A sweeping deck swings under a robot's chassis on two cross shafts. Each side needs one bracket to carry the ends of both. Take the front shaft and the flat underside of the chassis as datums. The shafts are 140 mm apart and 21 mm below the chassis. They run in flanged plastic bushes of 10 mm outside and 8 mm bore, 5.5 mm long, whose 15 mm flanges lie on the bracket's inner face, 104 mm from the machine's centre line. The links swing inboard of that face. The chassis offers M4 threads 15 and 125 mm behind the front shaft, 124 mm from the centre line, reached from below. If the deck strikes a step, the drives push up to 190 N lengthwise into each bracket. The step meets the deck 141 mm below the chassis. The links are 110 mm long and run back to the deck's pivots, 32 mm lower than the shafts. At work the deck floats, and may stand 16 mm higher when it strikes. Dusty, dry floors. 4,000 a year.

The deck keeps level only if both shafts stay at the same pitch as its own pivots, so both bush holes go into one plate. I laser-cut it from 4 mm S235, fold it once, powder coat it and ream the two holes to 10 mm.

The upright plate is 168 mm long and lies along the travel, so the push acts in its plane. The flange folds outward, 30 mm wide, away from the swinging links, and puts the screw holes where a key reaches them from below.

The load is modest. The step strikes 88 mm below the deck's pivots, and only the links keep the deck from tipping. The flatter they lie, the more they carry, so the worst case is a deck that has floated up by 16 mm. Square to their run they then lie 140 x 16 / 110 = 20.4 mm apart, so they carry 190 x 88 / 20.4 = 820 N, as a pull in front and a push behind. With its half of the drives' push the front bush takes 920 N, or 21 MPa on 8 x 5.5 mm, which a plastic bush bears as a rare blow. The moment on the chassis is 190 x (21 + 88) = 21 N m, or 190 N at each of two screws 110 mm apart. With the pivots 32 mm down, the links' slope adds a pull of 29 N to each, and M4 holds the sum easily. The plate ends 12 mm below the shafts, which leaves 7 mm of steel under each hole, and its lower corners are rounded to 10 mm.

CAD program (CadQuery, mm):

```python
"""Pivot hanger, the left one, where it sits in the robot: x = 0 is the centre line, z = 0 the floor, and -y is ahead.
The front shaft lies at y = -160, z = 150, and the underside of the chassis at z = 171."""

import cadquery as cq

CHASSIS_Z = 176  # top of the chassis, above the floor
CLEAR = {3: 3.4, 4: 4.5, 5: 5.5, 6: 6.6, 8: 9}
BASE_T = 5
PLATE = 4
UNDER = CHASSIS_Z - BASE_T

BUSH_D = 10
PIVOT_Y = (-160, -20)
PIVOT_Z = 150
PIVOT_X = 104
PIVOT_SCREWS = [(PIVOT_X + 20, y) for y in (PIVOT_Y[0] + 15, PIVOT_Y[1] - 15)]

ends = (PIVOT_Y[0] - 14, PIVOT_Y[1] + 14)

# The folded section, along the whole hanger
hanger = (
    cq.Workplane("XZ", origin=(0, ends[1], 0))
    .moveTo(PIVOT_X, PIVOT_Z - 12)
    .lineTo(PIVOT_X, UNDER - 2 * PLATE)
    .tangentArcPoint((2 * PLATE, 2 * PLATE), relative=True)
    .lineTo(PIVOT_X + 30, UNDER)
    .lineTo(PIVOT_X + 30, UNDER - PLATE)
    .lineTo(PIVOT_X + 2 * PLATE, UNDER - PLATE)
    .tangentArcPoint((-PLATE, -PLATE), relative=True)
    .lineTo(PIVOT_X + PLATE, PIVOT_Z - 12)
    .close()
    .extrude(ends[1] - ends[0])
)

# Corners of the plate and of the flange
hanger = hanger.edges("|X and <Z").fillet(10)
hanger = hanger.edges("|Z and >X").fillet(4)

# Reamed holes for the bushes, and clearance holes for the screws
hanger = (
    hanger.copyWorkplane(cq.Workplane("YZ", origin=(PIVOT_X + PLATE, 0, 0)))
    .pushPoints([(y, PIVOT_Z) for y in PIVOT_Y])
    .hole(BUSH_D)
    .copyWorkplane(cq.Workplane("XY", origin=(0, 0, UNDER)))
    .pushPoints(PIVOT_SCREWS)
    .hole(CLEAR[4])
)

result = hanger
```
